A robot's wrist fork is open on both sides for its bevel gears. One cover closes each side, keeps the oil in and carries the end of a gear shaft. The fork is aluminium. Datum: its side face, on the tilt axis; levels count outward.

- Fork: 98 mm bore, six M4 threads on a 110 mm circle.
- Shaft: 15 mm, ending at level 10. Its bearing, 32 mm across and 9 mm wide, lies from level 1 to 10.
- Crown wheel: about 90 mm across, its back at level -6. On one of the two wheels, four screw heads stand on the back and reach level -1, up to 20 mm from the axis. It must run free.

The gear teeth press with up to 1.9 kN, and this bearing takes part of that. The wrist is hosed with splash water and works close to crates, so nothing should catch. Each robot has two; that makes 3,000 a year.

The bearing must stay in line with the fork, so a spigot 97.95 mm across and 5 mm long centres the cover in the 98 mm bore. Aluminium like the fork's keeps that fit when the wrist warms up. All surfaces are round about one axis, and the cover is turned from bar; only the screw holes are milled.

The flange is 121 mm across and 6 mm thick at its rim. Inside, a recess of 46.5 mm radius clears the crown wheel by 7 mm behind its back, and the screw heads there by 2 mm. The bearing's seat is 31.99 mm. A smaller recess behind it, 2 mm deep, keeps the shaft's end off the cover.

The outer end is closed and 12 mm thick, so no second shaft seal is needed. It rises in flat cones to a rounded boss. Liquid sealant between the flange and the fork's side face closes the joint. The screw heads are sunk and stand less than 1 mm proud, so crates find little to catch on.

The model, in CadQuery:

```python
"""Wrist cover. z runs outward along the tilt axis from the wrist's centre; the fork's side face, level 0 of the brief, lies at z = 70."""

import cadquery as cq

TIGHT = 0.01
SLIP = 0.05
CLEAR = {3: 3.4, 4: 4.5, 5: 5.5, 6: 6.6, 8: 9, 10: 11, 12: 13.5}
BALL = {"608": (8, 22, 7), "6002": (15, 32, 9), "6004": (20, 42, 12), "6005": (25, 47, 12), "3205": (25, 52, 20.6), "4206": (30, 62, 20),
        "61808": (40, 52, 7), "61816": (80, 100, 10), "61818": (90, 115, 13), "61820": (100, 125, 13)}


def housed(size):
    return BALL[size][1] - TIGHT  # M7 for solid rings


FORK_HALF = 70
WRIST_COVER_SCREWS = (110 / 2, 30, 360, 6)  # radius, first angle, span, count
COVER_SEAT = 80

WRIST_COVER = [(46.5, 65), (48.5, 65), (49 - SLIP / 2, 65.5), (49 - SLIP / 2, FORK_HALF), (60.5, FORK_HALF), (60.5, 76), (44, 78), (28, 85), (27, 94), (0, 94),
               (0, 82), (13, 82), (13, COVER_SEAT), (housed("6002") / 2, COVER_SEAT), (housed("6002") / 2, 71.5), (16.5, 71), (46.5, 71)]
holes = [(CLEAR[4], FORK_HALF, 80), (8, FORK_HALF + 3, 80)]

piece = (
    cq.Workplane("XZ")
    .polyline(WRIST_COVER)
    .close()
    .revolve(360, (0, 0, 0), (0, 1, 0))
)

# rounded rim and crown
piece = piece.edges("%CIRCLE").filter(lambda e: abs(e.Center().z - 76) < 0.01).fillet(2)
piece = piece.edges("%CIRCLE").filter(lambda e: abs(e.Center().z - 94) < 0.01).fillet(3)

# screw holes and the seats of their heads
for d, a, b in holes:
    piece = piece.cut(
        cq.Workplane("XY", origin=(0, 0, a))
        .polarArray(*WRIST_COVER_SCREWS)
        .circle(d / 2)
        .extrude(b - a)
    )

result = piece
```
